A rigid conductor is needed from a contactor pole up to a disconnector, for one outer phase at 12 kV and 400 A.

Datum is the pole's terminal bolt, M10, on a vertical face that looks rearward. The disconnector's pad is also vertical, looks forward, and lies 624 mm behind that face. Its two M10 bolts are 50 mm to the right of the datum and 252 and 282 mm above it.

The middle phase's conductor is equally wide and runs straight back, 160 mm to the left at the pole. Keep 125 mm of air between them. An insulating sleeve is shrunk over the middle later. Still air cools the bar, so stay under 2.5 A/mm². A short circuit pushes it sideways with up to 1,750 N, spread along its length. Indoors, damp at times. 400 a year.

Air sets the width: 160 - 125 = 35 mm. With 5 mm of thickness the copper carries 400/175 = 2.3 A/mm².

The bar must rise, run back and also step 50 mm sideways. Bending a 35 mm bar on edge would wrinkle it, so I laser-cut the blank from copper plate with the step already in its outline. Then only two plain bends remain, with 5 mm inside radius. The step is spread over nearly the whole sloping leg, so it slants less than 5 degrees.

That leg is 650 mm long. Its flat upright ends can twist, so I take it as free to turn there: it sees 1,750 x 650/8 = 142 N m in a short circuit. On edge the section modulus is 5 x 35²/6 = 1,021 mm³, which gives 139 MPa. Half-hard copper yields at 180 MPa or more and holds; soft copper would stay bent, so the plate must be half-hard.

The upright ends lie flat on the terminal and the pad, with 11 mm holes, one below and two above. Tin plating protects the joints from damp.

CAD program (FreeCAD, mm):

```python
"""The bar from the contactor pole up to the disconnector.

The origin is the middle of the bar's lower end, 20 under the terminal bolt and 2.5 behind the terminal's face; x runs to the right, y to the rear, z up.
"""

import math
import FreeCAD as App
import Part
from FreeCAD import Vector

PHASE_PITCH = 210
POLE_PITCH = 160
SPREAD = PHASE_PITCH - POLE_PITCH
BAR = (40, 5)
PALM_T = 6
AIR_GAP = 125  # from bare live metal to earth and to the next phase, at 12 kV
FEEDER = (POLE_PITCH - AIR_GAP, BAR[1])  # the bars to and from the contactor
INSULATOR_H = 130
HINGE_Z = 1670
BASE_Y = 1070
PAD_Y = BASE_Y - INSULATOR_H
PAD_HOLES = (62, 92)
POLE_Y = 215
POLE_WALL = 12
POLE_BACK = 95
HEAD_Z = 1288
CLEAR = {3: 3.4, 4: 4.5, 5: 5.5, 6: 6.6, 8: 9, 10: 11, 12: 13.5}


def extent(span):
    return span[1] - span[0]


def outline(*corners):
    """A face through (u, v) corners; a third number rounds that corner."""
    points = [Vector(corner[0], corner[1], 0) for corner in corners]
    bends = []
    for i, corner in enumerate(corners):
        point = points[i]
        radius = corner[2] if len(corner) > 2 else 0
        if not radius:
            bends.append((point, None, point))
            continue
        back = (points[i - 1] - point).normalize()
        ahead = (points[(i + 1) % len(points)] - point).normalize()
        half = back.getAngle(ahead) / 2
        start = point + back * (radius / math.tan(half))
        middle = point + (back + ahead).normalize() * (radius / math.sin(half) - radius)
        end = point + ahead * (radius / math.tan(half))
        bends.append((start, middle, end))
    edges = []
    for (start, middle, end), following in zip(bends, bends[1:] + bends[:1]):
        if middle:
            edges.append(Part.Arc(start, middle, end).toShape())
        edges.append(Part.LineSegment(end, following[0]).toShape())
    return Part.Face(Part.Wire(edges))


def strip(path, t):
    """The edge view of sheet or bar bent along a centre line; the inside radius is one thickness."""
    points = [Vector(u, v, 0) for u, v in path]
    ways = [(b - a).normalize() for a, b in zip(points, points[1:])]
    sides = {1: [], -1: []}
    for point, before, after in zip(points, ways[:1] + ways, ways + ways[-1:]):
        mitre = Vector(-before.y - after.y, before.x + after.x, 0) * (1 / (1 + before.dot(after)))
        turn = before.cross(after).z
        for side, corners in sides.items():
            corner = point + mitre * (side * t / 2)
            corners.append((corner.x, corner.y, 0 if abs(turn) < 1e-6 else t if turn * side > 0 else 2 * t))
    return outline(*sides[-1], *reversed(sides[1]))


def bent_bar(path, section, offset, run):
    """A flat bar along a (y, z) centre line, from its first point; it steps sideways by `offset` on the leg `run`."""
    points = [Vector(0, y - path[0][0], z - path[0][1]) for y, z in path]
    w = section[0] / 2
    profile = strip([(p.y, p.z) for p in points], section[1])
    profile.Placement = App.Placement(
        Vector(min(offset, 0) - w, 0, 0),
        App.Rotation(Vector(0, 1, 0), Vector(0, 0, 1), Vector(1, 0, 0)),
    )
    bar = profile.extrude(Vector(abs(offset) + 2 * w, 0, 0))

    leg = points[run + 1] - points[run]
    start, end, far = 12, leg.Length - 12, 200
    plan = outline((w, -far), (w, start), (offset + w, end), (offset + w, end + far), (offset - w, end + far), (offset - w, end), (-w, start), (-w, -far))
    along = leg.normalize()
    normal = Vector(1, 0, 0).cross(along)
    plan.Placement = App.Placement(points[run] - normal * far, App.Rotation(Vector(1, 0, 0), along, normal))
    return bar.common(plan.extrude(normal * (2 * far)))


def conductor(path, section, first, last, offset, run):
    """A bent bar with upright ends; first and last list (thread, distance from that end) for its bolt holes."""
    holes = []
    for end, way, x, bolts in ((path[0], 1, 0, first), (path[-1], -1, offset, last)):
        for thread, distance in bolts:
            y = end[0] - path[0][0]
            z = end[1] - path[0][1] + way * distance
            holes.append(Part.makeCylinder(CLEAR[thread] / 2, 2 * section[1], Vector(x, y - section[1], z), Vector(0, 1, 0)))
    return bent_bar(path, section, offset, run).cut(holes)


PAD_BAR_Y = PAD_Y - PALM_T - BAR[1] / 2
TOP_BAR_Y = POLE_Y + POLE_BACK + BAR[1] / 2
TOP_BOLT_Z = HEAD_Z + POLE_WALL + 26
DROPPER = [(TOP_BAR_Y, TOP_BOLT_Z - 20), (TOP_BAR_Y, TOP_BOLT_Z + 32), (PAD_BAR_Y, HINGE_Z - 115), (PAD_BAR_Y, HINGE_Z - PAD_HOLES[0] + 15)]
PAD_BOLTS = [(10, 15), (10, 15 + extent(PAD_HOLES))]
side = 1

result = conductor(DROPPER, FEEDER, [(10, 20)], PAD_BOLTS, side * SPREAD, 1)
Part.show(result)
```
